This terminal takes 400 A for 10 s from a copper bar or lug into the first grid of a resistor bank. Datum: the upper front rod's axis and the middle of the 2.5 mm gap between its spacers.

- The rod's sleeve is 13 mm in diameter, the spacers 28.
- The grid, 2.5 mm nickel-chromium, runs parallel to the gap, 19.3 mm to the right. From 18 to 50 mm below the rod it slopes 16 mm to the left, then runs straight down to 118 mm below the rod, where it slopes back.
- Current enters its lower front leg, 2 to 12 mm before the rod and from 90 mm below it. The leg's left face is 2 mm right of the datum.
- The upper front leg ends 78 mm below the rod, at another voltage. Keep the grids' own spacing from it until the gap between the legs: 16.8 mm, and 14.8 square across the slope.
- The bar or lug, up to 30 mm wide, bolts on with M10, 34 mm before the rod and 104 below.
- Grids rise about 700 K.
- 800 a year.

The terminal is welded to a grid that gets very hot, so it is cut from the same nickel-chromium, 2.5 mm thick. The two weld well and grow alike. Laser cutting and bending suit 800 a year.

The current's way is short: from the bolt through an ear 26 mm high to the leg it laps on. 400 A on 26 x 2.5 mm is 6.2 A/mm², which warms the ear by about 100 K in 10 s. A grid leg of 25 mm² rises about 700 K. The copper joint also stands clear of the grid's edge, with 7 mm between a 30 mm bar and the leg.

An arm 17 mm wide holds the ear from the rod, by an open eye clamped between the spacers. It carries no current. It follows the grid's slope, so it keeps 16.8 mm from the upper leg, and 14.8 square across the slope. A crank then brings it across to the lower leg, at the height of the 12 mm gap between the two. The crank is short, and is bent in a narrow die.

CAD program (build123d, mm):

```python
"""Left terminal.

x to the right, y to the rear, z up. The origin is in the middle of the gap between the spacers,
126 mm behind the upper front rod's axis and 84 below it.
"""

import math
from build123d import *

CLEAR = {4: 4.5, 6: 6.6, 8: 9, 10: 11, 12: 14, 16: 17.5}  # clearance holes
BANK_D = 300
GRID_T = 2.5
SPACER_L = 16.8
GRID_PITCH = SPACER_L + GRID_T
LEG_W = 10
SLOT_W = 4
LEG_PITCH = LEG_W + SLOT_W
REAR_SLOT = 18  # the rods lie in line with the first slot and with this one
ROD_Y = LEG_PITCH * REAR_SLOT / 2
ROD_Z = 84
FORK_PAST = 5  # a grid's edges hold the rods in open forks, which end so far past their axes
GRID_Z = ROD_Z + FORK_PAST
GRID_SET, SET_IN, SET_OUT = 16, 34, 66  # the middle band stands to the left; the slopes run from SET_IN to SET_OUT
JUMPER_W = 17
CRANK_DROP = 3
JUMPER_Y = -ROD_Y - SLOT_W / 2 - JUMPER_W / 2
EAR_Y, EAR_Z, EAR_H, TERMINAL_EYE = -160, 20, 26, 26  # the terminal's bolt; its eye on the rod
ROD_HOLE = 13.5
BAR_W = 30
Z = Vector(0, 0, 1)


def folded(points, t, mid_radius=None):
    """The section of a sheet t thick along a mid-line; bends have an inside radius of t."""
    corners, radius = [Vector(p) for p in points], mid_radius or 1.5 * t
    ways = [(b - a).normalized() for a, b in zip(corners, corners[1:])]
    with BuildSketch() as section:
        with BuildLine():
            for off in (t / 2, -t / 2):
                last = corners[0] + Z.cross(ways[0]) * off
                for corner, a, b in zip(corners[1:], ways, ways[1:]):
                    setback = radius * math.tan(math.radians(a.get_angle(b)) / 2)
                    start, end = corner - a * setback + Z.cross(a) * off, corner + b * setback + Z.cross(b) * off
                    Line(last, start)
                    TangentArc(start, end, tangent=a)
                    last = end
                Line(last, corners[-1] + Z.cross(ways[-1]) * off)
            for k in (0, -1):
                Line(corners[k] + Z.cross(ways[k]) * t / 2, corners[k] - Z.cross(ways[k]) * t / 2)
        make_face()
    face = section.face()
    return face if face.normal_at().Z > 0 else -face


SLOPE = [(0, GRID_Z), (0, SET_OUT), (-GRID_SET, SET_IN)]  # a grid's mid-line from its top edge to its middle band


def rod_fork():
    """The cut for a rod at the origin, open toward +y."""
    with BuildSketch() as fork, Locations((0, FORK_PAST)):
        SlotCenterToCenter(2 * FORK_PAST, ROD_HOLE, rotation=90)
    return fork.sketch


s = 1

ear_x = s * SPACER_L - GRID_SET
line = [(x, s * z) for x, z in SLOPE + [(-GRID_SET, CRANK_DROP), (ear_x, -CRANK_DROP), (ear_x, -EAR_Z - EAR_H / 2)]]
with BuildPart() as terminal:
    extrude(Plane.XZ * folded(line, GRID_T), amount=BANK_D)
    with BuildSketch(Plane.YZ):
        with Locations((-ROD_Y, s * ROD_Z)):
            Circle(TERMINAL_EYE / 2)
        with Locations((JUMPER_Y, s * (ROD_Z - EAR_Z) / 2)):
            Rectangle(JUMPER_W, ROD_Z + EAR_Z)
        with Locations((EAR_Y - BAR_W / 2, -s * EAR_Z)):
            Rectangle(JUMPER_Y + JUMPER_W / 2 - EAR_Y + BAR_W / 2, EAR_H, align=(Align.MIN, Align.CENTER))
        with Locations((-ROD_Y, s * ROD_Z)):
            add(rod_fork(), rotation=180 * (s < 0), mode=Mode.SUBTRACT)
        with Locations((EAR_Y, -s * EAR_Z)):
            Circle(CLEAR[10] / 2, mode=Mode.SUBTRACT)
    extrude(amount=2 * GRID_PITCH, both=True, mode=Mode.INTERSECT)

result = terminal.part
```
